- One of three loose sections that make up a shelf level in a kitchen cupboard.
- Rests on two ledges, at front and rear. Datum: the ledges' top face, midway between them.
- Ledges: inner edges at y = ±224.5. Uprights with inner faces at y = ±252.5 rise 34 mm.
- Goods should be kept in by at least 8 mm of those uprights.
- Three sections lie side by side in 1072 mm.
- Each must pass flat through a 442 mm wide doorway.
- A separate stiffener, made to suit, will be welded beneath along the front-to-rear centreline.
- Load: 50 kg per level, at worst all on one section.
- Lifted out by hand and washed often.
- Six per cupboard, 2400 a year.

The space sets the outline. Three sections in 1072 mm gives 356 mm each, which passes the doorway easily. A depth of 500 mm leaves 2.5 mm to each upright.

I make it a shallow tray turned upside down, in 0.8 mm 430 stainless, laser cut and folded. The edges go down 24 mm, leaving 10 mm of upright above as a lip for the goods. Even without the stiffener, the folded sides give a section modulus of about 530 mm³. Under 500 N spread over the section that means some 56 MPa. The added stiffener mainly keeps the middle of the sheet from dishing.

All four edges end in 8 mm lips turned inward, so along most of the rim hands meet a fold and not a cut edge. The lips at front and rear stop 36 mm before the corners, to let the punch pass when the sides are folded. There, and down the four open corners, the 0.8 mm sheet ends in edges that would cut a hand if they stayed as the laser leaves them. So all edges of the blank are rounded to at least 0.2 mm on both faces. A brush machine does it before folding, while the blank is flat and every edge can be reached.

The model, in CadQuery:

```python
"""Shelf. All four edges are turned in; the short lips stop before the corners, to pass the punch.

The origin is the middle of the top face, 24 mm above the ledges that are the brief's datum.
All edges of the blank are rounded to at least 0.2 mm on both faces before folding; this is not drawn.
"""

import cadquery as cq

THIN = 0.8
PUNCH_ROOM = 12
SHELF_W = 356
SHELF_D = 500
SHELF_H = 24
SHELF_RETURN = 8


def channel(plane, axis, width, length, t=THIN):
    """Folded channel with its web on the origin; the legs hang down and end in lips turned in."""
    middle = cq.Workplane(plane, origin=(0, 0, -SHELF_H / 2))
    outside = middle.rect(width, SHELF_H).extrude(length / 2, both=True).edges(axis).fillet(2 * t)
    inside = (
        middle.rect(width - 2 * t, SHELF_H - 2 * t)
        .extrude(length / 2, both=True)
        .edges(axis)
        .fillet(t)
    )
    opening = (
        cq.Workplane(plane, origin=(0, 0, -SHELF_H))
        .rect(width - 2 * SHELF_RETURN, SHELF_H)
        .extrude(length / 2, both=True)
    )
    return outside.cut(inside).cut(opening)


corners = (
    cq.Workplane("XY", origin=(0, 0, -SHELF_H))
    .rarray(SHELF_W, 1, 2, 1)
    .box(2 * (SHELF_H + PUNCH_ROOM), SHELF_D, 4 * THIN)
)

shelf = (
    channel("YZ", "|X", SHELF_D, SHELF_W - 4 * THIN)
    .cut(corners)
    .union(channel("XZ", "|Y", SHELF_W, SHELF_D - 4 * THIN))
)

result = shelf
```
